Stiffener under the sheet deck of a 200 kg carrier. Four lie side by side, 104 mm apart, and lift off with the deck.
- Above: the deck's underside, 1.5 mm steel sheet.
- At each end: a fixed ledge, its top 30 mm below that sheet. The ledges' inner edges are 490 mm apart.
- Beyond the ledges stand the frame tubes, their inner faces 522 mm apart. The part must drop in between them without catching.
- Worst load: a narrow 200 kg load on two of the four, so 981 N at the middle of one.
- Outdoor use; 1,200 a year.

Sheet and ledges leave exactly 30 mm of height, so I use it all: square tube 30 x 30 with a 1.2 mm wall. At 981 N in the middle of the 490 mm span the moment is 120 N m, which gives about 98 MPa. S235 takes that with a factor of 2.4.

A length of 516 mm leaves 3 mm to each frame tube, enough to lower the deck in by hand, and still rests 13 mm on each ledge. The flat top gives two long edges for stitch welds to the sheet.

The tube is sawn square and needs no holes. The thin wall matters because four ribs are lifted with the deck each time someone needs to get underneath.

CAD program (CadQuery, mm):

```python
"""Deck rib."""

import cadquery as cq

TUBE_WALL = 1.5
TUBE_R = 2.5
DECK_TUBE = 30
RIB_WALL = 1.2
RIB_GAP = 3
SIDE_RAIL_Y = 276
DECK_SPAN = 2 * SIDE_RAIL_Y - DECK_TUBE


def box_section(w, h, length, wall=TUBE_WALL):
    """Rectangular tube across X."""
    tube = cq.Workplane("XY").box(length, w, h).edges("|X").fillet(TUBE_R + wall - TUBE_WALL)
    bore = (
        cq.Workplane("XY")
        .box(length, w - 2 * wall, h - 2 * wall)
        .edges("|X")
        .fillet(TUBE_R - TUBE_WALL)
    )
    return tube.cut(bore)


w = DECK_TUBE
h = DECK_TUBE
length = DECK_SPAN - 2 * RIB_GAP
wall = RIB_WALL

result = box_section(w, h, length, wall)
```
